The barrel of a fire monitor's jet and fog nozzle: 60 L/s at 12 bar, water or foam.

- Datum: its inlet face, forward positive.
- It screws onto a male G3 pipe end, against a flat gasket at 24.5. It comes tight at any angle.
- A flow straightener, 76 across and 30 long, goes in from the inlet. It holds a central baffle, which the water pushes forward with 5.5 kN.
- The baffle's cone widens from 20 mm at 251.5 to 88 at 272.5. The ring gap at the outlet should be about 4.6.
- A sleeve with a 100 bore slides 30 mm on the outside and must not leak. Fully back, its bore ends at 270.
- An actuator moves the sleeve. Its rear foot is an M6 screw at 18, seated 69 from the axis. The sleeve can be turned to line up with it.
- 100 a year.

Every face here is round and most must be concentric, since an uneven ring gap spoils the jet. The body is turned from 6061-T6 and black anodised.

The inlet has the G3 thread, a gasket seat at 24.5, and a 76.2 pocket for the straightener. The pocket ends at the 68 bore, and that shoulder takes the baffle's 5.5 kN at 6 to 7 MPa.

The body ends at 270, level with the sleeve's bore when that is fully back, so the fog sheet leaves cleanly. Over the last 14 mm the bore opens to 96, which forms the gap round the baffle.

The sleeve runs on a 99.8 barrel. Its O-ring groove is at 240, where the sleeve covers it at both ends of travel. Behind the barrel a waist of 85.8 saves weight and still leaves 9 mm of wall.

The thread may stop anywhere, so the 138 mm ring has six M6 holes. One always lies within 30° of the actuator's place.

The model, in CadQuery:

```python
"""Nozzle body."""

import cadquery as cq

PITCH = {3: 0.5, 4: 0.7, 5: 0.8, 6: 1, 8: 1.25, 10: 1.5, 12: 1.75, 20: 2.5}  # metric coarse threads
G3 = 87.9
LEAD_IN = 0.5
SEAL_GROOVE = (3.6, 2.5)
NIPPLE_RING = 26
NIPPLE_L = 50
UNION_GAP = 2
SEAT_RING = 2.5
INSERT_D = 76
SPIDER_T = 30
UNION_DEEP = NIPPLE_L - NIPPLE_RING - UNION_GAP + SEAT_RING
OUTLET_L = 72
NOZZLE_START = OUTLET_L + NIPPLE_RING + UNION_GAP
NOZZLE_L, NOZZLE_RING, NOZZLE_BARREL, NOZZLE_BORE, NOZZLE_ORING = 270, 138, 99.8, 68, 240
ACTUATOR_ANGLE = 150
ACTUATOR_PINS = (118, 290)


def profile(*points):
    """Half section of a round piece from (diameter, z) or (diameter, z, chamfer)."""
    corners, out = [cq.Vector(p[0] / 2, p[1]) for p in points], []
    for k, (p, c) in enumerate(zip(points, corners)):
        if len(p) > 2:
            out += [c + (n - c).normalized() * p[2] for n in (corners[k - 1], corners[(k + 1) % len(corners)])]
        else:
            out.append(c)
    return cq.Workplane("XZ").polyline(out).close()


def tapped(d, depth):
    """A thread that is depth long, in a hole drilled three pitches deeper."""
    drill = d - PITCH[d]
    bottom = depth + 3 * PITCH[d]
    return profile(
        (0, 0), (d, 0), (d, depth), (drill, depth), (drill, bottom), (0, bottom + 0.3 * drill)
    ).revolve(360, (0, 0, 0), (0, 1, 0))


def union_bore(length):
    """Female G3 with its relief, the gasket's seat and the room for an insert, from the inside out to z = 0."""
    return [
        (INSERT_D + 0.2, UNION_DEEP + length),
        (INSERT_D + 0.2, UNION_DEEP),
        (G3 + 0.6, UNION_DEEP),
        (G3 + 0.6, UNION_DEEP - 5),
        (G3, UNION_DEEP - 5),
        (G3, 0, LEAD_IN),
    ]


def nozzle_body_blank():
    d, z, (w, deep) = NOZZLE_BARREL, NOZZLE_ORING, SEAL_GROOVE
    return profile(
        (NOZZLE_RING, 0, 2),
        (NOZZLE_RING, 35, 2),
        (124, 35),
        (124, 72, 3),
        (d - 14, 78),
        (d - 14, 130),
        (d, 137),
        (d, z - w / 2),
        (d - 2 * deep, z - w / 2),
        (d - 2 * deep, z + w / 2),
        (d, z + w / 2),
        (d, NOZZLE_L, LEAD_IN),
        (NOZZLE_BORE + 28, NOZZLE_L),
        (NOZZLE_BORE, NOZZLE_L - 14),
        (NOZZLE_BORE, UNION_DEEP + SPIDER_T),
        *union_bore(SPIDER_T),
    ).revolve(360, (0, 0, 0), (0, 1, 0))


body = nozzle_body_blank()

actuator_hole = (
    tapped(6, 12)
    .rotate((0, 0, 0), (0, 1, 0), -90)
    .translate((NOZZLE_RING / 2, 0, ACTUATOR_PINS[0] - NOZZLE_START))
)
for angle in range(ACTUATOR_ANGLE, ACTUATOR_ANGLE + 360, 60):
    body = body.cut(actuator_hole.rotate((0, 0, 0), (0, 0, 1), angle))

result = body
```
